This disc turns with a motor shaft and is clamped when the power goes off. It must then hold at least 1.5 N m with 133 N of clamping force.

Datum is the friction face of the fixed plate in front, which is a steel ring with a 29 mm bore. A flat steel armature, 48 mm across with a 13.5 mm bore, clamps from behind. The armature is 3.3 mm thick, must be able to move 0.2 mm, and has its stop 7.0 mm from the datum. Three 4 mm posts stand between the plates at 21 mm radius.

The drive is a steel hub, 20 mm square with 3 mm corner radii. It enters from the front at assembly, blind, and ends 2.7 mm behind the datum. The disc slides on it. Rotary play must not pass 0.5°. The air is dry, at about 100 °C. Yearly need: 20,000.

Holding 1.5 N m with 133 N on two faces at a friction of 0.4 needs a mean radius of at least 14.1 mm. I put the rubbing ring between 29 and 37 mm diameter. Its mean radius is 16.5 mm, which gives 1.75 N m, and its rim clears the posts by 0.5 mm.

The front plate's bore already ends contact at 29 mm. A 0.3 mm relief of the same diameter does so on the armature's side, so both faces work at the same radius.

The body is phenolic lining, pressed hot from a weighed charge. Thickness sets the brake's gap, so it is milled to 7.0 − 3.3 − 0.2 = 3.5 mm.

The square bore is milled too, with 0.04 mm of play on the hub. Over a half-flat of 7 mm that is 0.33° in all; at 0.06 mm it reaches 0.49°, the limit. A 0.4 mm chamfer on the front helps the hub find its way in.

The part in CadQuery (millimetres):

```python
"""Friction disc. Relieved in the middle, so that both faces rub at the rim only."""

import math

import cadquery as cq

LEAD_IN = 0.4
PLATE_BORE = 29
LINING_D, LINING_T, LINING_PLAY, LINING_RELIEF, LINING_DRAFT = 37, 3.5, 0.04, 0.3, 1  # the disc's bore is cut to suit each lot of hubs, for a play of 0.02 to 0.06
HUB_AF = 20
HUB_R = 3


def disc_blank(stock=0):
    bore = HUB_AF + LINING_PLAY - 2 * stock
    height = LINING_T + stock
    top_r = LINING_D / 2
    bottom_r = top_r - height * math.tan(math.radians(LINING_DRAFT))
    blank = (
        cq.Workplane("XZ")
        .polyline([(0, 0), (bottom_r, 0), (top_r, height), (0, height)])
        .close()
        .revolve(360, (0, 0, 0), (0, 1, 0))
    )
    blank = blank.cut(
        cq.Workplane("XY")
        .rect(bore, bore)
        .extrude(height)
        .edges("|Z")
        .fillet(HUB_R - stock)
    )
    bore_edges = blank.faces("<Z").val().innerWires()[0].Edges()
    return blank.newObject(bore_edges).chamfer(LEAD_IN + stock)


relief = (
    cq.Workplane("XY")
    .workplane(offset=LINING_T - LINING_RELIEF)
    .circle(PLATE_BORE / 2)
    .extrude(LINING_RELIEF)
)
disc = disc_blank().cut(relief)

result = disc
```
